One cross member carries both booms of a four-rotor spray drone; each boom lifts with up to 80 N at 325 mm from the middle, and the two can twist it against each other with up to 14 N·m. From the middle outwards it passes side frames at 45 mm and leg blocks at 83 mm, all with 22.1 mm bores and 2 mm dowels from above, and ends against shoulders at 290 mm in the booms' sockets, where a key at the rear, 6 mm long and tapering from 3.2 to 2.4 mm, must set the angle. Four 3 mm motor leads enter from behind around 20 mm on each side and run out to the booms, four 1.6 mm signal leads enter from the front at the middle, and a separate sleeve, with a dowel at the middle, is bonded over that region; 100 a year.

Bending and twist together, with leads inside, call for a round tube. The bores set 22 mm outside; the wall is 1 mm, in 6061, sawn to 580 mm.

Lift gives 80 N × 0.28 m = 22 N·m at the side frames. On 331 mm³ that is 68 MPa, and about three times as much at the edge of a dowel hole, against a yield of 276. The twist adds about 21 MPa of shear.

The motor leads enter by two slots, 22 x 11 mm, both in the rear wall. There they lie around the neutral axis of the lift's bending. Each still takes a sixth of the wall, which is why the sleeve covers them. The signal leads have a 7.5 mm hole in front.

Each end has a 3.2 mm notch in the rear wall, 7.6 mm deep. The tapered key fills it without play just as the tube's end meets the shoulder. Slots and notches face the same way, so one milling set-up makes them all and keeps both ends in line.

The part in FreeCAD (millimetres):

```python
"""Spar."""

import math
import FreeCAD as App
import Part
from FreeCAD import Vector

SPAR_Z = 365
SIDES = [-1, 1]
NOTCH_W = 3.2
KEY_L = 6
POST_Y = 45
SPAR_D = 22
SPAR_HALF = 290
SPAR_SLOT = (22, 11)
SPAR_SLOT_Y = 20
SIGNAL_HOLE = 7.5
DOWEL_D = 2
WING_ROWS = [(58, 23, 26, 19, 14, 22.5), (94, 23, 26, 19, 14, 22.5), (124, 22, 26, 15.5, 6, 15), (160, 20, 27, 15, 4, 15), (210, 15, 30, 15, 4, 18), (255, 9, 33, 15, 4, 22), (300, 3, 37, 15, 4, 26)]
TUBE_WALL = 1
SKID_Y = 200
SKID_Z = 14
SPLAY = 20.5
HIP_Z = SPAR_Z - WING_ROWS[0][3]
HIP_Y = SKID_Y - (HIP_Z - SKID_Z) * math.tan(math.radians(SPLAY))
LEG_BLOCK_YS = (-5, 19)

DOWN = Vector(0, 0, -1)
RIGHT = Vector(0, -1, 0)


def hole(at, along, d, depth):
    """A drilled hole, depth at its full diameter."""
    return Part.makeCylinder(d / 2, depth, Vector(*at), along)


def slot(x, length, width, reach):
    """A round-ended slot along x, from the XY plane to z = reach."""
    r = width / 2
    a = length / 2 - r
    outline = Part.Wire([
        Part.LineSegment(Vector(x - a, -r, 0), Vector(x + a, -r, 0)).toShape(),
        Part.Arc(Vector(x + a, -r, 0), Vector(x + a + r, 0, 0), Vector(x + a, r, 0)).toShape(),
        Part.LineSegment(Vector(x + a, r, 0), Vector(x - a, r, 0)).toShape(),
        Part.Arc(Vector(x - a, r, 0), Vector(x - a - r, 0, 0), Vector(x - a, -r, 0)).toShape(),
    ])
    return Part.Face(outline).extrude(Vector(0, 0, reach))


def notches(ends, reach):
    """What is cut from the ends of a tube along x for the keys in its sockets."""
    return [slot(x, 2 * KEY_L + NOTCH_W, NOTCH_W, reach) for x in ends]


LEG_DOWEL_Y = sum(LEG_BLOCK_YS) / 2
DOWEL_YS = [0] + [s * y for y in (POST_Y, HIP_Y + LEG_DOWEL_Y) for s in SIDES]


def spar_holes(d, wall, dowels):
    return [*[hole((y, d / 2, 0), RIGHT, DOWEL_D + 0.05, wall + 1) for y in dowels], hole((0, 0, d / 2), DOWN, SIGNAL_HOLE, wall + 1.5)]


SPAR_HOLES = spar_holes(SPAR_D, TUBE_WALL, DOWEL_YS)


def slotted_tube(d, wall, half):
    """Along x, y up, z forward: the motors' leads enter by two slots in the rear wall alone."""
    start, along = Vector(-half, 0, 0), Vector(1, 0, 0)
    tube = Part.makeCylinder(d / 2, 2 * half, start, along)
    tube = tube.cut(Part.makeCylinder(d / 2 - wall, 2 * half, start, along))
    return tube.cut([slot(s * SPAR_SLOT_Y, *SPAR_SLOT, -d) for s in SIDES])


ends = notches((-SPAR_HALF, SPAR_HALF), -SPAR_D)
spar = slotted_tube(SPAR_D, TUBE_WALL, SPAR_HALF)
spar = spar.cut(ends + SPAR_HOLES)

result = spar.removeSplitter()
Part.show(result)
```
